Two cables enter a robot's elbow through this part, which also closes the opening there.
- Datum: centre of a flat cast pad, 110 x 90 mm with 8 mm corners.
- Opening in the pad: 82 mm wide, centred; from 31 mm below to 29 mm above the datum.
- M4 threads, 7 deep, at ±48 across, 38 below and 36 above.
- A gasket, 1 mm when tightened, lies on the pad.
- Cable gland: split, M40 x 1.5, thread 12 mm long, bore 33 mm without its rubber insert, head 48 mm across with a face seal. Its nut is 7 mm thick and 46 mm across flats, and must clear the opening.
- The cables are 12 and 10 mm thick. Their plugs, 32 and 20 mm across, go through one after the other, the wider first, before the gland is closed.
- The cables swing with the elbow and pull lightly. IP54.
- 300 a year.

Gland and nut have to grip this part, so it is a flat plate. With 12 mm of thread and a 7 mm nut, at most 5 mm can be clamped. I take 2 mm steel sheet, stiff enough for the light pull and flat for the face seal. It is laser cut in one operation, then deburred and painted.

The gland's hole is 40.5 mm, which clears the M40 thread by 0.5. It lies 3 mm to one side of centre. The nut's corners reach 46 / 2 / cos 30° = 26.6 mm, which clears the nearest edge of the opening, 29 mm away. The gland can therefore be fitted to the plate on the bench and the two mounted together. The plugs then pass the gland's own bore of 33 mm. The 32 mm plug goes first, with 1 to spare; the 20 mm plug follows beside the 12 mm cable, and the two take 32 as well. The other way round they would need 32 + 10 = 42 mm and would not pass.

The outline matches the pad, and four 4.5 mm holes take the M4 screws.

The model, in CadQuery:

```python
"""Port plate. The datum, the centre of the pad, lies at (-64, 203, 3): y points up, and z runs inward from the plate's outer face."""

import cadquery as cq

CLEAR = {3: 3.4, 4: 4.5, 5: 5.5, 6: 6.6, 8: 9, 10: 11, 12: 13.5}

PORT_BOUNDS = (-119, -9, 158, 248)
PORT_AT = (-61, 203)
PORT_HOLES = [(u, v) for u in (-112, -16) for v in (165, 239)]
LID = 2

GLAND = 40  # M40 x 1.5; the plugs of the trunks pass its hole one after the other

u0, u1, v0, v1 = PORT_BOUNDS

plate = (
    cq.Workplane("XY")
    .center((u0 + u1) / 2, (v0 + v1) / 2)
    .rect(u1 - u0, v1 - v0)
    .extrude(LID)
    .edges("|Z")
    .fillet(8)
    .faces(">Z")
    .workplane(origin=(0, 0, 0))
    .pushPoints(PORT_HOLES)
    .hole(CLEAR[4])
    .pushPoints([PORT_AT])
    .hole(GLAND + 0.5)
)

result = plate
```
